- Closes an unused connector opening in the rear wall of an office machine, so that no finger or dropped clip gets in.
- Datum: the middle of the opening, on the wall's outer face.
- The opening is 72 wide and 15 high, in 1 mm steel.
- The wall has a 3.3 mm hole at each side, 41 from the middle.
- Another plate, 22 high, sits with its middle 27 above the datum.
- It carries no load beyond a fingertip. The production version needs 1,500 a year.

This is a flat lid, so it is laser-cut from 1 mm galvanised sheet and needs no bend, tool or later coating. Indoors the zinc beside the cut edges protects them well enough.

The outline is 94 × 22 mm with 2 mm corners. It overlaps the opening by 3.5 mm above and below and by 11 mm at each end, where the fixings are. The plate above stays 5 mm clear.

Two 3.3 mm holes, 82 mm apart, match the wall and take 3.2 mm blind rivets. Their centres lie 6 mm from the ends. Rivets suit a lid that nobody needs to open, and they need no nuts behind the wall.

The part in build123d (millimetres):

```python
"""Blank plate."""

from build123d import *

SHEET = 1
M3_CLEAR = 3.4
RIVET_HOLE = 3.3
PORT_PLATE = (94, 22)
PORT_RIVETS = 82
USB_X, USB_SCREWS = 13, 29
usb = False

with BuildPart() as plate:
    with BuildSketch():
        RectangleRounded(*PORT_PLATE, 2)
        with GridLocations(PORT_RIVETS, 0, 2, 1):
            Circle(RIVET_HOLE / 2, mode=Mode.SUBTRACT)
        if usb:
            with Locations((USB_X, 0)):
                RectangleRounded(13, 12, 0.6, mode=Mode.SUBTRACT)  # passes a USB type B plug
                with GridLocations(USB_SCREWS, 0, 2, 1):
                    Circle(M3_CLEAR / 2, mode=Mode.SUBTRACT)
    extrude(amount=SHEET)

result = plate.part
```
